This is the rotating outer housing of a field rover's wheel motor. It carries the wheel and closes the hub against mud and water.

Positions along the axis, outward from the tyre's middle, in mm:
- Ring gear, 120 diameter, from 13 to 40, with two opposite pockets for M6 set screws at 26. It brings 100 N m.
- 6002 bearing with C3 clearance, 32 × 9, from 52 to 61; the fixed axle ends at 61.
- Motor rotor, 116 diameter, turns inside from −35 to 8.
- Inboard cover: 128 spigot, 8 long, face at −30, six M5 screws on a 152 circle.
- Wheel: 136.2 bore, seat at −18, six M6 screws from outside on the same circle.
- Up to 1,570 N on the tyre, 670 N of it on the bearing.

40 a year.

Ring gear, bearing and cover must share one axis, so I turn the shell from 6061-T6 bar: the outside first, then all the seats in one chucking. Forty a year would not repay a casting die.

The drum is 136 mm outside. Its bore of 122 mm clears the rotor by 3 mm and leaves a 7 mm wall. At the ring gear the wall is 8 mm, enough thread for two M6 set screws. They carry the torque at 60 mm radius, about 830 N each. Their holes go right through the wall, so threadlocker on the screws must seal them against water.

The 12 mm flange is tapped with six M6 and six M5 holes, alternating on the 152 mm circle. Tapping right through offers the M6 screws up to 12 mm of thread, which helps in aluminium when wheels are changed often.

The bearing seat is bored to 31.974 mm for a tight fit. Aluminium outgrows the steel ring and frees it at around 70 °C, so retaining compound holds it beyond that. Past the seat the cap is closed by 6 mm of metal, so no outer seal is needed. The shell is left uncoated.

The part in OpenSCAD (millimetres):

```openscad
// Hub shell. The bright stepped face and the drum behind it; seats for the ring gear and the 6002 bearing. Its flange is tapped for the wheel and for the cover.

$fn = 192;

HUB_R = 68;
HUB_FACE = 42;
CAP_R = 31;
CAP_FACE = 69;
SHELL_Z = -30;
RIM_Z = -18;
FLANGE_R = 83;
HUB_BOLT_R = 76;
MOUTH_R = 64;
SHELL_BORE_R = 61;
RING_R = 60;
RING_Z = 13;
RING_SCREW_Z = 26;
SHELL_FLOOR = 40;
OUTER_BEARING_Z = 52;
SEAT_6002 = 15.987;
eps = 0.1;

module ring_of(radius, count, start = 0) {
    for (k = [0 : count - 1])
        rotate([0, 0, start + k * 360 / count])
            translate([radius, 0, 0])
                children();
}

module flange_thread(d) {
    translate([0, 0, SHELL_Z - eps])
        cylinder(d = d, h = RIM_Z - SHELL_Z + 2 * eps);
}

SHELL_OUTSIDE = [
    [CAP_R - 2, CAP_FACE],
    [CAP_R, CAP_FACE - 2],
    [CAP_R, 53],
    [CAP_R + 2, 52],
    [45, 50.5],
    [46, 49],
    [HUB_R - 8, 47],
    [HUB_R - 1, HUB_FACE + 2],
    [HUB_R, HUB_FACE],
    [HUB_R, RIM_Z],
    [FLANGE_R, RIM_Z],
    [FLANGE_R, SHELL_Z]
];
SPIGOT_END = SHELL_Z + 8;
SHELL_INSIDE = [
    [MOUTH_R + 1, SHELL_Z],
    [MOUTH_R, SHELL_Z + 2],
    [MOUTH_R, SPIGOT_END + 1],
    [SHELL_BORE_R, SPIGOT_END + 2],
    [SHELL_BORE_R, RING_Z - 2],
    [RING_R, RING_Z],
    [RING_R, SHELL_FLOOR],
    [22, SHELL_FLOOR],
    [22, OUTER_BEARING_Z - 1.5],
    [16.5, OUTER_BEARING_Z - 1.5],
    [SEAT_6002, OUTER_BEARING_Z - 1],
    [SEAT_6002, OUTER_BEARING_Z + 9],
    [13, OUTER_BEARING_Z + 9],
    [13, OUTER_BEARING_Z + 11]
];

module holes() {
    // wheel bolts
    ring_of(HUB_BOLT_R, 6) flange_thread(6);
    // cover bolts
    ring_of(HUB_BOLT_R, 6, 30) flange_thread(5);
    // ring gear screws, one on each side
    translate([0, 0, RING_SCREW_Z])
        rotate([90, 0, 0])
            cylinder(d = 6, h = 2 * (HUB_R + eps), center = true);
}

difference() {
    rotate_extrude()
        polygon(concat(
            [[0, CAP_FACE]],
            SHELL_OUTSIDE,
            SHELL_INSIDE,
            [[0, OUTER_BEARING_Z + 11]]
        ));
    holes();
}
```
